Owners change a quadcopter's 35 g battery through its tail, many times a day and without tools. This part closes the opening and must not get lost. Datum: the tail's flat face, and the middle of the seam between the shells; x is across, z up.

- Opening: z = -14.2 to 3 mm; 34.8 mm wide at the bottom and 35.4 mm at the seam; bottom corners of radius 3 mm.
- Lug beside it: upright 1.9 mm hole at x = -19.7 mm, 2.2 mm behind the tail's face, from z = -9 to -3 mm, 2 mm outer radius.
- Opposite side: a 0.9 mm wall whose edge is at x = 17.7 mm.
- The battery ends 4.4 mm inside the face, and its top is at z = -5.5 mm. A foam pad, 26 x 6 x 5 mm, goes between it and this part.
- Opens with one finger at about 3 N; holds when the aircraft tumbles.
- Colour to match the shell; 100,000 a year.

A loose lid would be lost in the grass, so the door swings and stays on. It is an ABS plate, 1.2 mm thick, that laps the opening by 0.5 to 0.8 mm. Two inward ribs, 2.5 mm deep, stiffen it against the battery and locate it in the opening.

At one side a fork takes the lug between its knuckles. The upper knuckle is bored clear and the lower one has a pilot, so a single 1.7 mm screw is the pin and never has to come out.

The other side has a U-shaped spring, moulded with the door. A straight latch 9.5 mm long would be stiff; folded double, it has about twice that length to bend in the same depth. Its legs are 1.4 mm thick and 6 mm wide. A barb reaches 0.6 mm past the wall's edge, with a ramp for closing. A 4 mm tab outside frees it. Pressed too far, the free leg lands on the door before it yields. The 3 N is still to be tested.

The part in build123d (millimetres):

```python
"""Battery door. Built lying on its inner face; Y is up on the aircraft, Z points out of the tail, and X runs against the aircraft's x. It swings on a screw at one side and clicks shut at the other."""

import math
from build123d import *

WALL = 0.9
DRAFT, FINE_DRAFT = 1, 0.7  # degrees, on walls, pockets and bosses, and on ribs and seats
PLAY = 0.1  # a side, between pieces that locate each other
TAIL = 50
PILOT_D = 1.35
CLEAR_D = 1.9
BAY_HALF = 17.4
BAY_SILL = -14.2
BAY_TOP = 3
BAY_CORNER = 3
BAY_FLARE = 0.3
DOOR_T = 1.2
DOOR_LAP = 0.8
DOOR_RIB = (29, 1.1, 2.5)
DOOR_HINGE, DOOR_KNUCKLE_R, DOOR_LUG_Z, DOOR_FORK_Z = (-19.7, TAIL + 2.2), 2, (-9, -3), (-14, -1.5)  # upright, at the jamb on the aircraft's -x side
CATCH_AT, CATCH_Z, CATCH_T, CATCH_L, CATCH_GAP = 14.1, (-5, 1), 1.4, 7.5, (1.2, 1.5)  # U spring at the jamb on the aircraft's +x side; gap at its bend and its mouth
CATCH_BARB = 0.6
CATCH_RAMP = 3.5
CATCH_TAB = 4


def slope(degrees):
    return math.tan(math.radians(degrees))


def prism(outline, z0, z1, draft=DRAFT):
    """The flat outline raised or sunk from z0 to z1, narrowing by the draft."""
    with BuildPart() as part:
        with BuildSketch(Plane.XY.offset(z0)):
            add(outline)
        extrude(amount=z1 - z0, taper=draft)
    return part.part


def post(d, z0, z1, draft=DRAFT):
    """A round post that is d across at z1 and widens by the draft toward its foot at z0."""
    return turned([(0, z0), (d / 2 + abs(z1 - z0) * slope(draft), z0), (d / 2, z1), (0, z1)])


def turned(profile):
    """The outline (radius, z) revolved about Z."""
    with BuildPart() as part:
        with BuildSketch(Plane.XZ):
            Polygon(*profile, align=None)
        revolve(axis=Axis.Z)
    return part.part


def box(x0, x1, y0, y1, z0, z1):
    return Solid.make_box(abs(x1 - x0), abs(y1 - y0), abs(z1 - z0), Plane((min(x0, x1), min(y0, y1), min(z0, z1))))


def pad(size_x, size_y, z0, z1, draft=DRAFT, corner=0):
    with BuildSketch() as outline:
        RectangleRounded(size_x, size_y, corner) if corner else Rectangle(size_x, size_y)
    return prism(outline.sketch, z0, z1, draft)


DOOR_AXIS = Location((-DOOR_HINGE[0], 0, DOOR_HINGE[1] - TAIL), (-90, 0, 0))  # the hinge in the door's own frame, Z upward on the aircraft
CATCH_FRAME = Plane((-CATCH_AT, CATCH_Z[0], 0), x_dir=(-1, 0, 0), z_dir=(0, 1, 0))  # X toward the jamb, Y out of the tail
CATCH_HOOK = (BAY_HALF + BAY_FLARE + CATCH_BARB - CATCH_AT, -WALL - 5 * PLAY)  # the barb's tip, with room to swing behind the jamb


def door_pin_holes():
    """Clear through the upper knuckle, and a pilot in the lower one."""
    return DOOR_AXIS * post(CLEAR_D, 10, DOOR_LUG_Z[0] - 2 * PLAY, 0).fuse(post(PILOT_D, DOOR_LUG_Z[0], DOOR_FORK_Z[0], 0))


def door_catch():
    """A U spring with a barb and a finger tab on its free leg. Pressed in, that leg lands on the door before it yields."""
    bend, mouth = (gap / 2 for gap in CATCH_GAP)
    (tip, hook), width = CATCH_HOOK, CATCH_Z[1] - CATCH_Z[0]
    with BuildPart() as catch:
        with BuildSketch(CATCH_FRAME):
            with BuildLine():
                Polyline((-bend, -CATCH_L), (-mouth, 0), (-mouth - CATCH_T - 0.1, 0), (-bend - CATCH_T, -CATCH_L))
                ThreePointArc((-bend - CATCH_T, -CATCH_L), (0, -CATCH_L - bend - CATCH_T), (bend + CATCH_T, -CATCH_L))
                Polyline((bend + CATCH_T, -CATCH_L), (mouth + CATCH_T, hook - 0.5 - CATCH_RAMP), (tip, hook - 0.5), (tip, hook),
                         (mouth + CATCH_T + 0.2, hook), (mouth + CATCH_T + 0.1, CATCH_TAB), (mouth + 0.1, CATCH_TAB), (mouth, 0), (bend, -CATCH_L))
                ThreePointArc((bend, -CATCH_L), (0, -CATCH_L - bend), (-bend, -CATCH_L))
            make_face()
        extrude(amount=width)
        with Locations((-CATCH_AT, sum(CATCH_Z) / 2)):  # draft on its sides, both ways from the parting
            add(pad(12, width, 0, -2 * CATCH_L, FINE_DRAFT).fuse(pad(12, width, 0, CATCH_TAB, FINE_DRAFT)), mode=Mode.INTERSECT)
    return catch.part


half, foot, top = BAY_HALF + DOOR_LAP, BAY_SILL - DOOR_LAP, BAY_TOP + DOOR_LAP
axis_x, _, axis_z = DOOR_AXIS.position
with BuildPart() as door:
    with BuildSketch():
        with Locations((0, (top + foot) / 2)):
            RectangleRounded(2 * half, top - foot, BAY_CORNER)
    extrude(amount=DOOR_T)
    fillet(door.edges().group_by(Axis.Z)[-1], 0.4)
    with BuildSketch(Plane.XZ.offset(-DOOR_FORK_Z[1])):
        with Locations((axis_x, axis_z)):
            Circle(DOOR_KNUCKLE_R)
        Polygon((axis_x - 9, 0), (axis_x - 2, 0), (axis_x, axis_z - DOOR_KNUCKLE_R), (axis_x, axis_z), (axis_x - 1.2, axis_z + 1.5),
                (axis_x - 9, DOOR_T / 2), align=None)
    extrude(amount=DOOR_FORK_Z[1] - DOOR_FORK_Z[0], dir=(0, -1, 0))
    add(box(axis_x - DOOR_KNUCKLE_R - 2 * PLAY, axis_x + 3, DOOR_LUG_Z[0] - 2 * PLAY, DOOR_LUG_Z[1] + 2 * PLAY, -1, 6), mode=Mode.SUBTRACT)
    add(door_pin_holes(), mode=Mode.SUBTRACT)
    add(box(CATCH_GAP[1] / 2 - CATCH_AT, -half, CATCH_Z[0] - 0.5, CATCH_Z[1] + 0.5, 0, DOOR_T), mode=Mode.SUBTRACT)
    add(door_catch())
    with Locations((0, BAY_SILL + 2 * PLAY + DOOR_RIB[1] / 2), (0, BAY_TOP - 2 * PLAY - DOOR_RIB[1] / 2)):
        add(pad(*DOOR_RIB[:2], 0, -DOOR_RIB[2]))  # ribs that stiffen it and locate it in the mouth

result = door.part
```
